We need the sensing element of a mechanical gauge for 0 to -1 bar, 20,000 a year. Vacuum enters it from a block; its closed free end must move a link pin, 3 mm beyond that end, by at least 1.4 mm at full vacuum and bring it back again. Take the pointer's axis as origin, x to the right and y away from the connector. The element starts in the block at (-4.9, -14.0) mm, heading 155° anticlockwise from x, and ends at (17.1, 4.5) mm, heading -75°. Both ends sit in straight, round-ended pockets of 10.1 x 2.1 mm, about 2.3 mm deep at the block and 2 mm at the free end, and must be leak-tight there. It works in glycol inside a 48 mm round case, with the gear movement in the middle, at -20 to +60 °C. Resin vapour can get inside it.

In a mechanical gauge the pressure itself has to do the moving, and there is only 0.1 MPa of it. A flat tube bent into a C does this: vacuum inside flattens it further and the C curls tighter.

I use spring-hard phosphor bronze, which returns elastically and takes soft solder. The section is 10 x 2 mm with a 0.1 mm wall, thin enough to flex under so small a pressure. Its nearly half-round edges follow the pockets, with 0.05 mm all round for solder.

The arc is 230° on a 17 mm radius, which joins the two given ends and passes round the movement. I estimate 1.5 mm of travel at the link pin, still to be tested. Each end has 2.5 mm left straight, so that the solder gap stays even along its pocket.

It is bent from flat tube over a flat mandrel, which keeps the section from collapsing. Bending leaves stresses in the tube that would let the zero drift, so it must be stress relieved before its ends are soldered: about an hour at 200 °C, which costs little in batches and leaves the bronze spring-hard.

CAD program (CadQuery, mm):

```python
"""Bourdon tube."""

from math import cos, radians, sin
import cadquery as cq

TUBE_CENTRE, TUBE_R, TUBE_START, TUBE_ARC, TUBE_LEAD = cq.Vector(0, 2.5), 17, 245, 230, 2.5
TUBE_W = 10
TUBE_T = 2
TUBE_CORNER = 0.95
TUBE_WALL = 0.1


def polar(radius, angle):
    return cq.Vector(radius * cos(radians(angle)), radius * sin(radians(angle)))


TUBE_END = TUBE_START - TUBE_ARC
arc_start = TUBE_CENTRE + polar(TUBE_R, TUBE_START)
arc_middle = TUBE_CENTRE + polar(TUBE_R, (TUBE_START + TUBE_END) / 2)
arc_end = TUBE_CENTRE + polar(TUBE_R, TUBE_END)
TUBE_ROOT = arc_start - polar(TUBE_LEAD, TUBE_START - 90)
TUBE_TIP = arc_end + polar(TUBE_LEAD, TUBE_END - 90)

path = (
    cq.Workplane("XY")
    .moveTo(TUBE_ROOT.x, TUBE_ROOT.y)
    .lineTo(arc_start.x, arc_start.y)
    .threePointArc(arc_middle.toTuple()[:2], arc_end.toTuple()[:2])
    .lineTo(TUBE_TIP.x, TUBE_TIP.y)
)

bore = (
    cq.Sketch()
    .rect(TUBE_T - 2 * TUBE_WALL, TUBE_W - 2 * TUBE_WALL)
    .vertices()
    .fillet(TUBE_CORNER - TUBE_WALL)
    .reset()
)
section = (
    cq.Sketch()
    .rect(TUBE_T, TUBE_W)
    .vertices()
    .fillet(TUBE_CORNER)
    .reset()
    .face(bore, mode="s")
)

tube = (
    cq.Workplane(
        cq.Plane(
            origin=TUBE_ROOT,
            xDir=polar(1, TUBE_START),
            normal=polar(1, TUBE_START - 90),
        )
    )
    .placeSketch(section)
    .sweep(path)
)

result = tube
```
